A treadmill's two handrails end in open tube mouths that face forward, 580 mm apart between axes, with a bore of 29 mm. Your part joins them, gives the walker a handhold in front and carries the console.

Measured from the mouths:
- the console sits on a cross run whose axis is 132 mm ahead, and its bracket has seats of 28 mm diameter;
- you may reach 55 mm into the rails;
- M6 screws enter each rail from below at 9.5 mm inside and from above at 43.5 mm inside. They thread into a plug of 24.8 mm diameter and 52 mm length that goes inside your part's end.

Thin leads run from both rails to the console and come out at the middle of the cross run, on its front, through a grommet for a 10 mm hole. A stumbling user can drop 550 N on the middle. Sweaty hands; 20,000 a year.

Everything here points to one round tube bent to a U: it plugs into both rails, hides the leads and has no joint where the hands are. It is S235, 28 x 1.5 mm, whose 25 mm bore takes the plugs. It is CNC bent, drilled and powder coated.

As a beam over 580 mm, 550 N gives 80 N m; over 785 mm3 that is 102 MPa. Each leg sees 36 N m at the rail's mouth, or 46 MPa.

The ends reach 53 mm into the rails. The 1 mm of play is useful: the lower screw draws the tube down on the mouth and the upper one draws its tail up, so the load bears tube on tube.

The bends have a radius of 70 mm, 2.5 times the diameter. Screw holes are 6.6 mm. The 10 mm lead hole faces forward, at mid height, where a downward load stresses the tube least.

The part in OpenSCAD (millimetres):

```openscad
// Front bar. X runs forward along the rails, whose mouths lie at X = 45; Z is up.

$fn = 192;

WALL = 1.5;
TRACK = 290;  // middle of the machine to the axis of a handrail
RAIL_END = 45;
BAR_D = 28;
BAR_BEND = 70;
BAR_START = -8;
BAR_FRONT = 177;
BAR_BOLT = 17;
BAR_MID = (BAR_START + RAIL_END) / 2;
BAR_BOLTS = [for (way = [1, -1]) [BAR_MID - way * BAR_BOLT, way]];  // along the rail, from above or below
GROMMET_HOLE = 10;

// Tube section, set off from the axis of the bend
module section() {
    translate([BAR_BEND, 0])
        difference() {
            circle(d = BAR_D);
            circle(r = BAR_D / 2 - WALL);
        }
}

// Left half of the bar, from the middle of the machine to the rail
module half_tube() {
    side = BAR_FRONT - BAR_BEND - BAR_START;

    translate([BAR_FRONT - BAR_BEND, TRACK - BAR_BEND, 0]) {
        rotate([90, 0, 0])
            linear_extrude(TRACK - BAR_BEND)
                section();
        rotate_extrude(angle = 90)
            section();
        translate([-side, 0, 0])
            rotate([90, 0, 90])
                linear_extrude(side)
                    section();
    }
}

difference() {
    union() {
        half_tube();
        mirror([0, 1, 0]) half_tube();
    }

    // Bolt holes, each through one wall only
    for (bolt = BAR_BOLTS, y = [-TRACK, TRACK])
        translate([bolt[0], y, bolt[1] * BAR_D / 2])
            cylinder(d = 6.6, h = 2 * 5, center = true);

    // Grommet hole in the front wall
    translate([BAR_FRONT + BAR_D / 2, 0, 0])
        rotate([0, 90, 0])
            cylinder(d = GROMMET_HOLE, h = 2 * 6, center = true);
}
```
